A sauna bench rests along the back wall on a bearer that can be fixed before the bench arrives. Design that bearer. Yearly need: 300.

Take the wall's face and its vertical centreline as datum. The bench's rear beam lies 1 to 31 mm out from the wall, with its underside 341 mm above the sauna's floor. Bench legs stand in both corners, and their inner faces are 514 mm from the centreline. The wall has 12 mm boards over a 20 mm timber frame, with uprights from 460 to 560 mm each side and within 30 mm of the centreline. More boards follow behind the frame, and nothing may show on the outside.

Two bathers leaning back put about 1300 N on it, straight down. It gets hot and damp, and bare calves can touch it.

1300 N straight down, with the beam bearing along its whole length, asks for good fixings more than for bending strength. A plain cedar batten does it, sawn and drilled, 1026 mm long so that it slips between the legs with 1 mm at each end.

It stands out 36 mm from the wall, which supports the beam's full 30 mm, and it is 40 mm high. Edges are rounded for bare legs.

Four screws go through it into the wall, 10 mm and 480 mm each side of the centreline, where the frame has uprights; boards alone would hold poorly. The uprights don't share the load equally: with 1300 N spread along the batten, the middle one takes about 760 N and the outer two about 270 N each. A 4 mm screw in softwood is good for about 500 N in shear, so a single screw in the middle would be overloaded by half. Two there take about 380 N each. The holes are 4.5 mm, countersunk 5 mm below the front face, for 4 x 60 mm screws. These reach 29 mm into the wall, through the board and 17 mm into the frame, and stop 3 mm short of the outer boards. Heads flush in the front face, under the bench, would lie where a calf can touch them, and hot steel burns sooner than wood. So every hole is counterbored from the front, 9 mm wide and 5 mm deep, to keep the heads off the skin.

The part in CadQuery (millimetres):

```python
"""Back ledge. The origin is the batten's middle; the wall's face is at y = 18, and z is up."""

import cadquery as cq

INSIDE = 550  # half the inside width
SPAN = 2 * INSIDE
EASE = 3
LEG = (36, 30)
LEDGE_H = 40
BACK_LEDGE_SCREWS = [-480, -10, 10, 480]  # two share the load on the middle upright
HEAD_BORE = (9, 5)  # width and depth; keeps the hot heads off the skin

result = (
    cq.Workplane("XY")
    .box(SPAN - 2 * (LEG[0] + 1), LEG[0], LEDGE_H)
    .edges("|X")
    .fillet(EASE - 1)
    .copyWorkplane(cq.Workplane("XZ", origin=(0, -LEG[0] / 2, 0)))
    .pushPoints([(x, 0) for x in BACK_LEDGE_SCREWS])
    .hole(*HEAD_BORE)
    .copyWorkplane(cq.Workplane("XZ", origin=(0, HEAD_BORE[1] - LEG[0] / 2, 0)))
    .pushPoints([(x, 0) for x in BACK_LEDGE_SCREWS])
    .cskHole(4.5, 8, 90)
)
```
